- Innermost ring of the louver behind a cryopump's inlet. Water vapour freezes on it near 80 K, while air has to pass on to a colder array.
- Seen straight on from the inlet, it closes the view between a cap of 20.9 mm radius and the next ring, whose hole has 41 mm radius. It overlaps both by at least 2 mm.
- Cap and next ring flare away from the inlet at 45°, from floors that end at 7 and 47 mm radius.
- It sits on four radial arms, 12 mm wide. Each has a seat 0.5 mm deep, from 17.85 to 27.4 mm radius, through which all heat leaves.
- The ends of the array's rods stand 35 mm beyond the seat.
- Frost absorbs room-temperature radiation of 459 W/m².
- High vacuum; no zinc, paint or grease. Wiped by gloved hand.
- 500 a year.

To hide the array, the ring has to reach under the cap and out past the next ring's hole. Its own hole has 18 mm radius and its rim reaches 43.9 mm, which overlaps each neighbour by 2.9 mm.

Between them it is a 45° cone like its neighbours, so the passages keep an even width between the walls: 11 mm toward the cap and 15.5 mm toward the next ring. At their mouths the edges of the flat floors narrow them to 7 and 11 mm. It rises 19.5 mm above its floor and stays 15 mm short of the array's rods.

Under frost it takes up about 50 cm² × 459 W/m² = 2.3 W. It is OFHC copper, 0.76 mm thick, with a flat inner floor soldered to the four arms. The step in each seat centres the hole with 0.15 mm of play.

The ring is spun over a former, which suits 500 a year. Its cut rims are brushed and buffed to 0.25 mm radius, so that they don't cut gloves or wipes, and it is then nickel plated.

CAD program (OpenSCAD, mm):

```openscad
// Louver ring A.

$fn = 180;

ARRAY_T = 0.76;
// hole, flat, depth, angle, t, corner
LOUVER_RINGS = [for (k = [0:4]) [18 + 23 * k, 24 + 23 * k, 19.5, 45, ARRAY_T, 3]];
LOUVER_EDGE = 0.25;  // radius to which the cut rims are brushed

ARC_STEPS = 12;

function arc(centre, r, from, to) =
    [for (i = [0:ARC_STEPS])
        let (b = from + (to - from) * i / ARC_STEPS)
        centre + r * [cos(b), sin(b)]];

// A spun dish whose inner floor lies on z = 0; `edge` rounds its cut rims.
module dish(hole, flat, depth, angle, t, corner, edge) {
    rim = flat + depth / tan(angle);
    along = [cos(angle), sin(angle)];     // up the wall
    outward = [sin(angle), -cos(angle)];  // through the wall
    bend = [flat - corner * tan(angle / 2), corner];

    rotate_extrude()
        polygon(concat(
            arc([hole + edge, edge - t], edge, 180, 270),
            arc(bend, corner + t, -90, angle - 90),
            arc([rim, depth] + (t - edge) * outward - edge * along, edge, angle - 90, angle),
            arc([rim, depth] + edge * outward - edge * along, edge, angle, angle + 90),
            arc(bend, corner, angle - 90, -90),
            arc([hole + edge, -edge], edge, 90, 180)
        ));
}

k = 0;
ring = LOUVER_RINGS[k];

dish(ring[0], ring[1], ring[2], ring[3], ring[4], ring[5], LOUVER_EDGE);
```
